- Body of an arm joint's drive in a walking robot; it keeps bearings, gears and motor in line. 2,400 a year.
- Depths run rearward from the output face.
- Output bearing: 46 mm outside, depth 5.5 to 10.5. Its first 1.5 mm stand proud and centre the drive in its link.
- Ring gear: 46 outside, ends at 25.5, held by two 2.5 mm pins on a 42 circle.
- Rotor: two bearings 13 outside, 5 wide, side by side from 25.5.
- Stator: 46 outside, 28.5 to 42.5. Its heat leaves through the link.
- Driver board: 47.6 across, 45.4 to 47, three M2 ears on a 50.6 circle at 0, 180 and 270 degrees.
- Link: 58.4 bore; six M3 on a 52 circle from 0 degrees.
- Rear cap: four M2 on a 52 circle from 45 degrees. On half of the drives it has a skirt of 58 bore, which slips over the body's last 2.5 mm and is centred by it. Lead clamp: one M3, 26.5 from the axis at 90 degrees.
- Peak torque 30 N m.

Everything here is round and must share one axis, so I turn it from 7075 bar, then drill it and mill the recess for the board's ears. Aluminium also carries the stator's heat to the link.

Gears and stator are both 46 mm, so one bore size serves from either end, with a 2.5 mm bulkhead between them. A hub on the bulkhead, with a 2 mm wall, holds both rotor bearings in a single 10 mm seat. The front face lies at depth 7, which leaves the output bearing 1.5 mm proud.

With 58 mm outside, the wall is 6 mm: enough for M3 threads on the 52 mm circle. Each screw sees 30 / (6 x 0.026) = 192 N. Between the threads that wall is mostly dead weight, so 18 blind 4 mm holes, 28.5 mm deep, lighten it and leave skins of about 1 mm. They stop short of the threads in the rear face. The board's recess follows its three ears, so it fits one way only.

The model, in CadQuery:

```python
"""Small drive housing. Gears in front of the bulkhead, motor behind it; its hub carries both rotor bearings."""

import math
import cadquery as cq

PITCH = {2: 0.4, 3: 0.5}
CORE = {2: 1.6, 3: 2.5}
LEAD = 0.5  # lead-in chamfers
PLAY = 0.04  # off every pilot and pin that slips in
BOND = 0.03  # play of a bearing's seat in aluminium, for retaining compound
BOARD, BOARD_GAP = 1.6, 2.9  # over the potted stator; pins are clipped to 1.5
BOARD_EARS = (0, 180, 270)
EAR_R = 2.7
BOARD_PLAY = 0.2
BULKHEAD = 2.5
CAP_SCREWS = (45, 135, 225, 315)
RING_PINS = (90, 270)
SIX = tuple(range(0, 360, 60))

# The output face lies at z = 0, the socket points to +y, and depths run toward -z.
body = 58
front = 7  # depth of the housing's front face
roller_d = 46
gears_end = 25.5
ring_pin = 2.5
stator_d, stator_length = 46, 14  # length over the end windings
ball_d, ball_width = 13, 5  # 686, ISO 15
mount_thread, mount_circle = 3, 52
cap_screw = 2

hub_end = gears_end + 2 * ball_width + 1
stator_at = gears_end + BULKHEAD + 0.5
board_at = stator_at + stator_length + BOARD_GAP
board_d = stator_d + 1.6
ear_circle = board_d + 3
rear = board_at + BOARD
lock_y = mount_circle / 2 + 0.5
front_hole, front_hole_angles = 4, [a + b for a in SIX for b in (15, 30, 45)]


def polar(r, angle):
    return r * math.cos(math.radians(angle)), r * math.sin(math.radians(angle))


def circle_of(d, angles):
    return [polar(d / 2, a) for a in angles]


def drilled(z, points, d, depth):
    """Cutters for holes from a level; a negative depth runs toward -z."""
    return cq.Workplane("XY", origin=(0, 0, z)).pushPoints(points).circle(d / 2).extrude(depth)


def tapped(z, points, m, depth):
    """A blind thread, its core drilled three pitches deeper."""
    end = depth + math.copysign(3 * PITCH[m], depth)
    return drilled(z, points, m, depth).union(drilled(z, points, CORE[m], end))


def board_outline(grow, thickness):
    """A disc, with its ears blended in."""
    r, ear_r = board_d / 2 + grow, EAR_R + grow
    level = cq.Workplane("XY", origin=(0, 0, -rear))
    board = level.circle(r).extrude(thickness)
    for angle in BOARD_EARS:
        ear = (
            level.pushPoints([polar(ear_circle / 4, angle)])
            .slot2D(ear_circle / 2 + 2 * ear_r, 2 * ear_r, angle)
            .extrude(thickness, combine=False)
        )
        board = board.union(ear)
    return (
        board.edges("|Z")
        .filter(lambda e: abs(math.hypot(e.Center().x, e.Center().y) - r) < 0.01)
        .fillet(1 - grow)
    )


r, bore, seat, stator = (body - PLAY) / 2, (roller_d + BOND) / 2, (ball_d + BOND) / 2, stator_d / 2
back = gears_end + BULKHEAD

piece = (
    cq.Workplane("XZ")
    .polyline([
        (bore + 0.3, -front), (r - LEAD, -front), (r, -front - LEAD), (r, LEAD - rear), (r - LEAD, -rear),
        (stator + 0.3, -rear), (stator + 0.3, -board_at), (stator, 0.3 - board_at),
        (stator, -stator_at), (stator - 1, -stator_at), (stator - 1, -back),
        (seat + 2, -back), (seat + 2, -hub_end), (seat - 1, -hub_end), (seat - 1, 1 - hub_end),
        (seat, 1 - hub_end), (seat, -gears_end - 0.3), (seat + 0.3, -gears_end),
        (bore, -gears_end), (bore, -front - 0.3),
    ])
    .close()
    .revolve(360, (0, 0, 0), (0, 1, 0))
)

piece = (
    piece.cut(board_outline(BOARD_PLAY, BOARD))
    .cut(tapped(-board_at, circle_of(ear_circle, BOARD_EARS), 2, 5.2))
    .cut(drilled(-gears_end, circle_of(roller_d - ring_pin - 1.5, RING_PINS), ring_pin, -BULKHEAD))
    .cut(tapped(-front, circle_of(mount_circle, SIX), mount_thread, -(2 * mount_thread + 1)))
    .cut(tapped(-rear, circle_of(mount_circle, CAP_SCREWS), cap_screw, 6.5))
    .cut(tapped(-rear, [(0, lock_y)], 3, 7))
    .cut(drilled(-front, circle_of(mount_circle, front_hole_angles), front_hole, -(rear - 11.5 - front)))
)

result = piece
```
